If a patrol robot pitches forward, a small roller at its nose meets the floor and stops it from tipping. Design the piece that holds this roller.

Datum: top face of the steel floor plate, above the roller's middle; x forward, z up, in mm.

- Plate: 6 thick, its top 34 above the floor. A slot 34 wide runs from 24 behind the datum to the rim.
- Two M5 threads in the plate, 25 to each side of the datum.
- Roller: bought nylon, 40 diameter, 16 wide, on a 6 × 32 steel pin, with its axis at z = −9.
- Load: up to 740 N upward, the loaded robot's whole weight.
- Room: a cover stands 22 in front of the datum. Castors sweep circles of 51 radius about points 46 behind and 80 aside.
- The roller must be replaceable. 100 a year.

The floor pushes the roller up, so the load tries to lift this piece off the plate and its screws work in tension, 370 N each.

I make it a T. Its ears, 64 mm across, lie on the plate, and a 33 mm stem hangs through the slot. A 17 mm gap takes the roller and leaves cheeks of 8 mm. The roller's top reaches z = 11, so the gap runs up to 13 and a 6 mm bridge closes it, which sets the height of 19 mm.

The bridge is the weakest section. Its bending moment is 370 × 12.5 = 4.6 N m, and 16 × 6 mm gives 48 N/mm², well within 6061-T6. Length along the robot is 16 mm.

It is milled from bar in two set-ups. The pin hole is reamed to 5.97 mm, so the pin presses in and can be driven out to change the roller.

The part in CadQuery (millimetres):

```python
"""Roller fork."""

import cadquery as cq

FLOOR_Z = 34
ROLLER_D = 40
ROLLER_W = 16
ROLLER_GAP = (5, 3)
ROLLER_STEM, ROLLER_EARS, ROLLER_CHEEK, ROLLER_BOLT_Y, ROLLER_FORK_L = 33, (64, 19), 7, 25, 16  # across the stem; ears across and high; from the pin's axis down to the stem's end; from the middle to each screw; length along the robot
CLEAR = {3: 3.4, 4: 4.5, 5: 5.5, 6: 6.6}
UP = (True, True, False)

PIN_HOLE = 5.97  # an undersize reamer, for pins of 6 m6


def roller_fork(gap, length):
    """A T that hangs through the floor plate's slot, with its ears on z = 0."""
    z = gap + ROLLER_D / 2 - FLOOR_Z
    bottom = z - ROLLER_CHEEK
    ears = cq.Workplane("XY").box(length, *ROLLER_EARS, centered=UP).edges("|Z").fillet(2)
    stem = (
        cq.Workplane("XY", origin=(0, 0, bottom))
        .box(length, ROLLER_STEM, -bottom, centered=UP)
        .edges("|Z")
        .fillet(2)
    )
    slot = cq.Workplane("XY", origin=(0, 0, bottom)).box(
        2 * length, ROLLER_W + 1, ROLLER_CHEEK + ROLLER_D / 2 + 2, centered=UP
    )
    pin = cq.Workplane("XZ", origin=(0, 0, z)).circle(PIN_HOLE / 2).extrude(ROLLER_STEM / 2 + 1, both=True)
    screws = (
        cq.Workplane("XY")
        .pushPoints([(0, ROLLER_BOLT_Y), (0, -ROLLER_BOLT_Y)])
        .circle(CLEAR[5] / 2)
        .extrude(ROLLER_EARS[1])
    )
    return ears.union(stem).cut(slot).cut(pin).cut(screws)


result = roller_fork(ROLLER_GAP[0], ROLLER_FORK_L)
```
